- Ties the two sides of a conveyor frame together. One piece should serve seven places, so 140 are needed a year.
- At six of them it is welded between legs 60 mm square, whose inner faces are 1,240 mm apart.
- At the seventh it lies between two low side tubes, also 60 mm square and 1,240 mm apart. There it carries a gear motor on two short posts, 25 and 145 mm from one end.
- Motor and shelf weigh 400 N together. The motor's chain pulls it up with as much as 5.8 kN, 132 mm beyond that end of the piece.
- At one of the six, low on the legs, it helps to carry a second motor with the same chain pull, also 132 mm beyond its end. That motor's shelf is welded to the leg's inner face and stands on one post, 145 mm from the end of the piece.
- Operators push glass sideways on the table with up to 500 N.
- The frame is painted and stands on a dry floor.

The chain loads the tube more than the motor's weight does. Pulling beyond the tube's end, it lifts the outer post with 13.4 kN and presses the inner one down with 7.6 kN, which bends the tube with about 680 N m. A 60 x 60 x 3 mm box tube has a modulus of about 12,000 mm³, so the stress is about 57 MPa. Where a leg holds the shelf's outer edge, the single post presses the tube down with 5.3 kN, which bends it just as much.

What matters more is a frame that stays square when the glass is pushed. A tube as wide as the leg can be welded along all four of its edges, which makes each corner stiff. A smaller tube would carry the motor too, but with shorter welds and a second stock size.

Because both settings leave the same 1,240 mm gap, one length serves all seven places. It is S235, sawn square, without holes, and painted after welding.

CAD program (FreeCAD, mm):

```python
"""Narrow cross tube. It lies along y, with the origin in the middle of its length."""

import FreeCAD as App
import Part
from FreeCAD import Vector

NARROW = 680
LEG = 60

wall = 3
r = 1.5 * wall
start = LEG - NARROW
end = NARROW - LEG


def rounded_bar(w, h, r):
    bar = Part.makeBox(w, end - start, h, Vector(-w / 2, start, -h / 2))
    long_edges = [e for e in bar.Edges if abs(e.Length - (end - start)) < 0.001]
    return bar.makeFillet(r, long_edges)


outside = rounded_bar(LEG, LEG, r)
inside = rounded_bar(LEG - 2 * wall, LEG - 2 * wall, r - wall)

result = outside.cut(inside)
Part.show(result)
```
